This is the front upper shell of a push-along toy spider: its head and fangs, and the seat for a separate abdomen cover. Heights are from the floor; x runs forward from midway between the axles.
- It sits on a chassis 40 mm wide, but only 33 mm from x = 16 to 26. Its rim is 21.8 high from x = 26 back to x = -22, and 14.2 high ahead of that.
- It is held from below at x = 16.4, 10.3 to either side, where the chassis has sockets 4.45 wide with floors 23 high.
- A palm presses with 70 N. Pass this to four webs, 21.8 high, at x = ±22.5, which end 16.5 from the middle.
- Close the open tops of four seats, 8.1 wide, at x = ±6.5 in the side walls. Each holds a 7.8 mm nave centred 13 high.
- The cover rests 30 high and must be located sideways. Its nose reaches forward to x = 15.3. Its two 4.2 mm screw bosses pass down into 4.45 mm sockets of the chassis at x = -15.2, 10.8 to either side. A gear case 12.3 wide passes up between x = -30 and 4, with a bearing at x = -20.3 that reaches 10.8 to the left.
- Black; 200,000 a year.

The shape is mostly curves and the number is large, so I mould it in ABS with walls of about 0.95 mm. The rim follows the chassis, so the parting steps down from the deck to the jaw and on along the fangs. At x = ±22.5 that rim lands on the four webs, and the palm's load goes straight down.

Two 4.2 mm bosses hang into the sockets, with 1.6 mm pilots for 2 mm tapping screws. A 1 mm rib ties each to the ledge behind, so that the screw doesn't pull on the thin head alone. Four tongues reach down over the naves and stop 17.05 high, 0.15 mm above them.

The ledge at 30 mm leaves a wide opening for the gear case and the cover's bosses. A lip round it, 1 mm high and about 0.9 mm thick, only guides the cover on, as it stands about 0.5 mm or more inside the cover's wall. The cover is located sideways by a notch in the back of the head, which fits round its nose with a gap of 0.15 mm, and farther back by its own bosses in their sockets. The fangs are 5.5 mm wide, with their long edges rounded to 0.7 mm, and end 10 mm above the floor.

The part in CadQuery (millimetres):

```python
"""Body."""

from math import cos, radians, sin, tan
import cadquery as cq

DRAFT = 0.7
WALL = 0.95
SKIN = 0.95
TYRE_D = 26
AXLE_Z = TYRE_D / 2
PILOT_D = 1.6
BOSS_D = 4.2
SPIGOT = 1
FRONT_TOWER = (16.4, 10.3, 24)
DECK_Z = 21.8
JAW_Z = 14.2
SIDE_Y = 20
JAW_X = 26
DECK_END = -21
PIVOT_X = 6.5
NAVE_D = 7.8
NAVE_PLAY = 0.3
HEAD = [
    (13.5, 0, [(41.5, 0), (40.7, 6), (37.3, 11.4), (31, 15), (22, 16.6), (13.2, 16.3), (9, 11), (7, 0)]),
    (17.5, 3, [(41.3, 0), (40.5, 6), (37.1, 11.3), (30.9, 14.8), (22, 16.4), (13.3, 16.1), (9.1, 10.9), (7.1, 0)]),
    (21.5, 12, [(40.7, 0), (39.9, 5.9), (36.7, 11), (30.7, 14.4), (22, 16), (13.4, 15.8), (9.3, 10.7), (7.2, 0)]),
    (25, 25, [(39.1, 0), (38.5, 5.6), (35.7, 10.3), (30.2, 13.5), (21.9, 15.2), (13.6, 15.1), (9.5, 10.3), (7.4, 0)]),
    (28, 38, [(36.8, 0), (36.3, 5.1), (33.8, 9.2), (29, 12), (21.6, 13.8), (13.9, 13.9), (9.8, 9.6), (7.6, 0)]),
    (31, 50, [(33, 0), (32.6, 4.2), (30.7, 7.4), (26.9, 9.7), (21, 11.3), (14.4, 11.6), (10.3, 8.2), (8.1, 0)]),
    (33, 65, [(28.4, 0), (28.1, 3.1), (26.7, 5.4), (24, 7.1), (19.9, 8.1), (15, 8.1), (11.4, 5.8), (9.3, 0)]),
    (34, 80, [(24, 0), (23.8, 1.9), (22.9, 3.2), (21.2, 4.2), (18.8, 4.7), (15.8, 4.6), (13.2, 3.3), (11.8, 0)]),
]
CROWN = [(19.3, 5.6, 32, 4.4, 33.2, 33.4), (21.5, 7.6, 31.5, 3.5, 35.5, 35.7), (24.1, 9.3, 30.5, 5.4, 34.9, 35.3), (27.5, 9.7, 29.5, 6, 33.9, 34.4), (31, 9.6, 28, 6.4, 32.5, 33), (34.3, 9.1, 26, 6.5, 30.7, 31.2), (38.4, 6.2, 23, 5.2, 25, 25.6)]
BAR = [(25, 2.2, 33.5, 1.8, 34.6, 34.7), (26.2, 2.3, 33, 1.4, 35.3, 35.4), (28, 2.3, 32.5, 1.4, 35, 35.1), (31, 2.3, 31, 1.4, 33.8, 33.9), (34, 2.2, 29.5, 1.3, 32.1, 32.2), (35.3, 1.3, 28.5, 0.6, 30.6, 30.7), (35.8, 0.8, 28, 0.4, 28.9, 29)]
BAR_HEEL = [(23.3, 1.9, 33.8, 1.5, 34.9, 35), (23.8, 2, 33.8, 1.4, 35.6, 35.7), (24.8, 2, 33.6, 1.4, 35.4, 35.5), (25.9, 2, 33.3, 1.3, 35.1, 35.2), (26.6, 1.9, 33.3, 1.2, 34.6, 34.7)]
EYES = [((36, 3.6, 26.7), 2.3), ((36.5, 7.25, 24.8), 1.9)]
CHEEK = [(29.6, 8.2), (31.4, 14.6), (31.4, 20), (12.9, 20), (13, 15), (14.2, 11.8), (19.5, 8.4)]
CHEEK_RISE, FRAME_W, FRAME_RISE = 0.6, 0.8, 0.3
MUZZLE = [(13.5, 41.7, 6.3), (22.5, 40.9, 6.1), (24.7, 39.3, 5.2)]
CHIN = [(13.5, 42.3, 3.7), (18.8, 41.7, 2), (19.6, 40.9, 1.8)]
JAW = [(13.5, [(24, 8), (39, 8), (40.6, 11.8), (34.3, 19), (24, 15.9)]), (19.7, [(24.2, 8.2), (38.8, 8.2), (40.4, 11.8), (34.2, 18.8), (24.2, 15.8)]), (21.7, [(24.4, 8.4), (35, 8.4), (35.6, 10.5), (30.8, 14), (24.4, 14.9)])]
JAW_PAD_AT, JAW_PAD_HEADING = (37.45, 15.4), 41
JAW_PAD = [(13.5, 13.5, 0.95, 4.1), (15.6, 17.2, 0.85, 3.7), (16.1, 17.7, 0.35, 3.6), (17, 18.7, 0.3, 3.4), (17.4, 19.1, -0.3, 3.2)]
FANG_Y, FANG_W, FANG_EDGE, FANG_TIP_Z = 8.3, 5.5, 0.7, 10
FANG_BACK = [(36, 21.8), (41.5, 21.2), (46.6, 16.9), (48.7, FANG_TIP_Z)]
FANG_UNDER = [(46.8, FANG_TIP_Z), (45.2, 12.7), (42.9, JAW_Z)]
FANG_STRIPE = [(42.3, 20.4), (42.7, 21.2), (45.3, 19.2), (47.3, 16.6), (47.35, 15)]
FANG_STRIPE_W = 2.6
FANG_CUFF = [(35.5, 22.5), (41.8, 21.7), (42.2, 13.5), (35.5, 13.5)]
SEAM_Z = 30
COLLAR = [(13, 0), (10.9, 10), (5.6, 14.6), (0, 17.2), (-7, 18.3), (-15, 18.2), (-23, 16.7), (-30.7, 13.3), (-37.4, 7.6), (-40.4, 0)]
COLLAR_LEAN = 2
OPENING = [(7, 0), (4.7, 8.2), (0, 11.8), (-7, 13.4), (-15, 13.4), (-22, 11.3), (-28, 7.4), (-31.6, 0)]
LIP_H, LIP_T = 1, 0.9
LEDGE_RIB_X, LEDGE_RIB_T = 4, 1
NAPE_X, NAPE_W, NAPE_T = (7.5, 12.8), 5, 1.8  # the ledge is thicker where it joins the head
NECK = [(15.3, 4.4), (11.5, 6.8), (9.8, 9), (8.6, 12), (8, 22), (-45, 22)]
SEAM_GAP = 0.15
FAR = 150


def slope(angle):
    return tan(radians(angle))


def both(half):
    """A whole outline from its left half, which runs from front to rear."""
    return half + [(x, -y) for x, y in reversed(half) if y]


def grown(outline, by):
    """An anticlockwise outline, moved outward."""
    moved = []
    for a, b, c in zip(outline[-1:] + outline, outline, outline[1:] + outline[:1]):
        u = (cq.Vector(b) - cq.Vector(a)).normalized()
        v = (cq.Vector(c) - cq.Vector(b)).normalized()
        step = (u + v) * (by / (1 + u.dot(v)))
        moved.append((b[0] + step.y, b[1] - step.x))
    return moved


def loop(outline, z, smooth=False):
    points = [cq.Vector(x, y, z) for x, y in outline]
    if smooth:
        return cq.Wire.assembleEdges([cq.Edge.makeSpline(points, periodic=True, parameters=list(range(len(points) + 1)))])
    return cq.Wire.makePolygon(points, close=True)


def faceted(sections):
    """A ruled loft through polygons, whose flat sides are true planes."""
    sections = [[cq.Vector(point) for point in points] for points in sections]
    faces = [cq.Face.makeFromWires(cq.Wire.makePolygon(sections[k], close=True)) for k in (0, -1)]
    for near, far in zip(sections, sections[1:]):
        for a, b, c, d in zip(near, near[1:] + near[:1], far[1:] + far[:1], far):
            twist = (b - a).cross(c - a).normalized().dot(d - a)
            if abs(twist) < 1e-9:
                faces.append(cq.Face.makeFromWires(cq.Wire.makePolygon([a, b, c, d], close=True)))
            else:
                faces.append(cq.Face.makeRuledSurface(cq.Edge.makeLine(a, b), cq.Edge.makeLine(d, c)))
    return cq.Workplane(obj=cq.Solid.makeSolid(cq.Shell.makeShell(faces)).fix())


def drafted(outline, z0, z1, angle=DRAFT, smooth=False):
    """A block on the outline at z0, which narrows on its way to z1."""
    end = grown(outline, -abs(z1 - z0) * slope(angle))
    return cq.Workplane(obj=cq.Solid.makeLoft([loop(outline, z0, smooth), loop(end, z1, smooth)], True))


def across(profile):
    """A side profile of (x, z), drawn across."""
    return cq.Workplane("XZ", origin=(0, FAR, 0)).polyline(profile).close().extrude(2 * FAR)


def peg(d, z0, z1, at=(0, 0), angle=DRAFT):
    """A round boss or core pin of diameter d at z0, which narrows on its way to z1."""
    height = abs(z1 - z0)
    return cq.Workplane(obj=cq.Solid.makeCone(d / 2, d / 2 - height * slope(angle), height, cq.Vector(*at, z0), cq.Vector(0, 0, z1 - z0)))


def lead_in(d, z, way, at=(0, 0), size=0.3):
    """The chamfer at the mouth of a hole that runs from z that way."""
    return peg(d + 2 * size, z, z + way * (size + 0.05), at, 45)


def pair(part):
    return part.add(part.mirror("XZ"))


def ridge(rows, by=0.0):
    """A gabled pad that is curved along x between its two bevelled ends."""
    sections = [[(x, -foot - by, low), (x, foot + by, low), (x, edge + by, high + by), (x, 0, middle + by), (x, -edge - by, high + by)] for x, foot, low, edge, high, middle in rows]
    middle_part = cq.Solid.makeLoft([cq.Wire.makePolygon([cq.Vector(p) for p in points], close=True) for points in sections[1:-1]])
    return cq.Workplane(obj=middle_part).union(faceted(sections[:2]).add(faceted(sections[-2:])), clean=False)


def block(rows, rear):
    return faceted([[(rear, -half, z), (front, -half, z), (front, half, z), (rear, half, z)] for z, front, half in rows])


def head(by=0.0):
    return cq.Workplane(obj=cq.Solid.makeLoft([loop(grown(both(half), by * cos(radians(lean))), z + by * sin(radians(lean)), True) for z, lean, half in HEAD]))


def tapered_across(side, half_width, angle=1):
    """A side face drawn across the fang, widest at the fang's tip."""
    top = half_width - 15 * slope(angle)
    wedge = faceted([[(x, FANG_Y - half_width, FANG_TIP_Z - 2), (x, FANG_Y + half_width, FANG_TIP_Z - 2), (x, FANG_Y + top, FANG_TIP_Z + 13), (x, FANG_Y - top, FANG_TIP_Z + 13)] for x in (30, 55)])
    return side.extrude(-2 * FANG_Y).intersect(wedge)


def fang():
    side = (
        cq.Workplane("XZ")
        .moveTo(*FANG_UNDER[-1])
        .lineTo(FANG_BACK[0][0], JAW_Z)
        .lineTo(*FANG_BACK[0])
        .lineTo(*FANG_BACK[1])
        .threePointArc(*FANG_BACK[2:])
        .lineTo(*FANG_UNDER[0])
        .threePointArc(*FANG_UNDER[1:])
        .close()
    )
    stripe = (
        cq.Workplane("XZ")
        .moveTo(*FANG_STRIPE[1])
        .threePointArc(*FANG_STRIPE[2:4])
        .lineTo(*FANG_STRIPE[4])
        .lineTo(43, 16)
        .lineTo(*FANG_STRIPE[0])
        .close()
    )
    cuff = (
        tapered_across(cq.Workplane("XZ").polyline(FANG_CUFF).close(), FANG_W / 2 + 0.3)
        .faces(">Z")
        .edges("not <X")
        .fillet(FANG_EDGE + 0.1)
    )
    return (
        tapered_across(side, FANG_W / 2)
        .edges()
        .sort(lambda e: e.Length())[-2:]
        .fillet(FANG_EDGE)
        .union(tapered_across(stripe, FANG_STRIPE_W / 2, 2))
        .union(cuff)
    )


def fang_room():
    side = (
        cq.Workplane("XZ")
        .moveTo(41.2, 19.9)
        .threePointArc((44.2, 17.8), (46.2, 14.8))
        .lineTo(46.4, 9)
        .lineTo(36, 9)
        .lineTo(36.2, 20)
        .close()
    )
    return tapered_across(side, FANG_W / 2 - SKIN, 2)


def jaw_pad(rows):
    pad = faceted([[(-0.8, -half, inner), (front, -half, inner), (front, half, outer), (-0.8, half, outer)] for inner, outer, front, half in rows])
    return pad.rotate((0, 0, 0), (0, 0, 1), JAW_PAD_HEADING).translate((*JAW_PAD_AT, 0))


def body_rim():
    """All that lies under the body's rim."""
    return across([(-FAR, -FAR), (-FAR, DECK_Z), (JAW_X, DECK_Z), (JAW_X + 0.2, JAW_Z), (FANG_UNDER[-1][0], JAW_Z), (FANG_UNDER[-1][0], -FAR)])


def body_skin():
    skin = (
        head()
        .union(pair(head(CHEEK_RISE).intersect(drafted(CHEEK, 20, 35, 1))))
        .union(pair(head(FRAME_RISE).intersect(drafted(grown(CHEEK, FRAME_W), 20, 35, 1))))
        .union(ridge(CROWN).add(ridge(BAR)).add(ridge(BAR_HEEL)))
    )
    for centre, r in EYES:
        skin = skin.union(pair(cq.Workplane(origin=centre).sphere(r)))
    collar = drafted(both(COLLAR), DECK_Z - 1, SEAM_Z, COLLAR_LEAN, smooth=True).edges(">Z").fillet(0.4)
    skin = (
        skin.union(block(MUZZLE, 35).add(block(CHIN, 38)))
        .union(pair(faceted([[(x, y, z) for x, y in plan] for z, plan in JAW])))
        .union(pair(jaw_pad(JAW_PAD)))
        .union(pair(fang()))
        .union(collar)
        .union(drafted(both([(18, 13), (12.6, SIDE_Y - 0.15), (DECK_END, SIDE_Y - 0.15)]), DECK_Z - 1, DECK_Z + WALL))
        .cut(drafted(grown(both(NECK), SEAM_GAP), SEAM_Z, SEAM_Z + 10, -DRAFT))
        .union(drafted(grown(both(OPENING), LIP_T), SEAM_Z - 0.5, SEAM_Z + LIP_H, 3, smooth=True))
        .cut(drafted(both(OPENING), SEAM_Z - WALL, SEAM_Z + 2, -1, smooth=True))
        .cut(body_rim())
    )
    for x in (PIVOT_X, -PIVOT_X):  # tongues that close the levers' seats in the chassis
        tongue = strip((x - NAVE_D / 2, x + NAVE_D / 2), SIDE_Y - 0.25 - WALL / 2, WALL)
        skin = skin.union(pair(drafted(tongue, DECK_Z + 0.1, AXLE_Z + (NAVE_D + NAVE_PLAY) / 2, 0.55)))
    return skin


def screw_boss(x, y, tower_z, cored_to):
    """A boss that hangs from a shell and stands in a tower of the chassis."""
    foot = tower_z - SPIGOT
    return peg(BOSS_D, foot, cored_to + 7, (x, y), -0.5).cut(
        peg(PILOT_D, foot, cored_to, (x, y), 0.5).add(lead_in(PILOT_D, foot, 1, (x, y)))
    )


def body_room():
    # The inside of the body, with two screw bosses and the ribs that tie them to the collar's ledge
    boss_x, boss_y, boss_z = FRONT_TOWER
    return (
        head(-SKIN)
        .union(ridge(CROWN[1:-2], -1.4))
        .union(pair(faceted([[(x, y, z - k * SKIN / 2) for x, y in grown(plan, -SKIN)] for k, (z, plan) in enumerate(JAW[:2], 1)])))
        .union(pair(fang_room()))
        .cut(drafted(grown(both(NECK), SEAM_GAP + SKIN), SEAM_Z - WALL, SEAM_Z + 10, -DRAFT))
        .union(drafted(grown(both(COLLAR), -SKIN), DECK_Z - 2, SEAM_Z - WALL, COLLAR_LEAN, smooth=True))
        .cut(pair(screw_boss(*FRONT_TOWER, 30.4)))
        .cut(pair(drafted(strip((LEDGE_RIB_X, boss_x - PILOT_D), boss_y, LEDGE_RIB_T), boss_z + 1, 36, -0.5)))
        .cut(pair(drafted(strip(NAPE_X, boss_y, NAPE_W), SEAM_Z - NAPE_T, 36, -3)))
    )


def strip(xs, y, width):
    return [(xs[0], y - width / 2), (xs[1], y - width / 2), (xs[1], y + width / 2), (xs[0], y + width / 2)]


result = body_skin().cut(body_room())
```
